Sparks from a laser cutter's table fly toward the servo motor on the right foot plate of its gantry, and this part shields the motor's inner side and top. Taking the motor's axis at the plate's top face as datum, the motor ends 222 mm up, the pocket round its foot reaches 46.5 mm inward, and the plate has M5 threads 63 mm inward, 31 mm to the rear and 54 mm to the front; a three-sided sheet round the rest of the motor has outer faces 54 mm outward and 83 mm to front and rear, an upper edge at 280.5 mm, and free edges 51 mm inward. Both parts become one cover of 2 kg that pulls with 71 N when the gantry is stopped at 35.5 m/s², and 200 are made a year.

I make foot, wall and roof from one strip of 1.5 mm DC01 with two bends. The edge between wall and roof, which faces the cutting table, is then a fold without a seam.

The strip is 166 mm wide, flush with the outer faces of the three-sided sheet. The roof lies on that sheet's upper edges and ends flush with its outer wall, so the two can be welded along plain edges. The wall stands 6 mm clear of the pocket.

The foot turns inward, away from the motor, where its screws can be reached from above with the cover in place. Its two 5.5 mm holes lie 9 mm from the wall: an M5 button head of 9.5 mm then keeps 4 mm from the wall and stays off the 1.5 mm bend radius.

Laser and brake need no tool of their own. Long cut edges are broken 0.3 mm, and the sheet is powder coated together with its mate.

The model, in CadQuery:

```python
"""Motor cover top."""

import cadquery as cq

CLEARANCE = 5.5
THIN = 1.5
EDGE_BREAK = 0.3  # on cut edges that a hand meets
FINGER_GAP = 25
MOTOR_COVER_W, MOTOR_COVER_L, MOTOR_COVER_H = 108, 166, 282
MOTOR_COVER_SCREWS = [(-MOTOR_COVER_W / 2 - 9, y) for y in (-31, 54)]

INSIDE = THIN  # bend radii
OUTSIDE = INSIDE + THIN

x = (THIN - MOTOR_COVER_W) / 2
back, front = x - THIN / 2, x + THIN / 2  # faces of the upright wall

top = (
    cq.Workplane("XZ")
    .moveTo(x - 22, 0)
    .lineTo(front - OUTSIDE, 0)
    .tangentArcPoint((OUTSIDE, OUTSIDE))
    .lineTo(front, MOTOR_COVER_H - THIN - INSIDE)
    .tangentArcPoint((INSIDE, INSIDE))
    .lineTo(MOTOR_COVER_W / 2, MOTOR_COVER_H - THIN)
    .lineTo(MOTOR_COVER_W / 2, MOTOR_COVER_H)
    .lineTo(back + OUTSIDE, MOTOR_COVER_H)
    .tangentArcPoint((-OUTSIDE, -OUTSIDE))
    .lineTo(back, THIN + INSIDE)
    .tangentArcPoint((-INSIDE, -INSIDE))
    .lineTo(x - 22, THIN)
    .close()
    .extrude(MOTOR_COVER_L / 2, both=True)
)

# the chamfer runs on along the bends and the flange
top = (
    top.faces("<X or >X or <Y or >Y")
    .edges()
    .filter(lambda edge: edge.Length() > FINGER_GAP)
    .chamfer(EDGE_BREAK)
)

top = top.cut(
    cq.Workplane("XY").pushPoints(MOTOR_COVER_SCREWS).circle(CLEARANCE / 2).extrude(THIN)
)

result = top
```
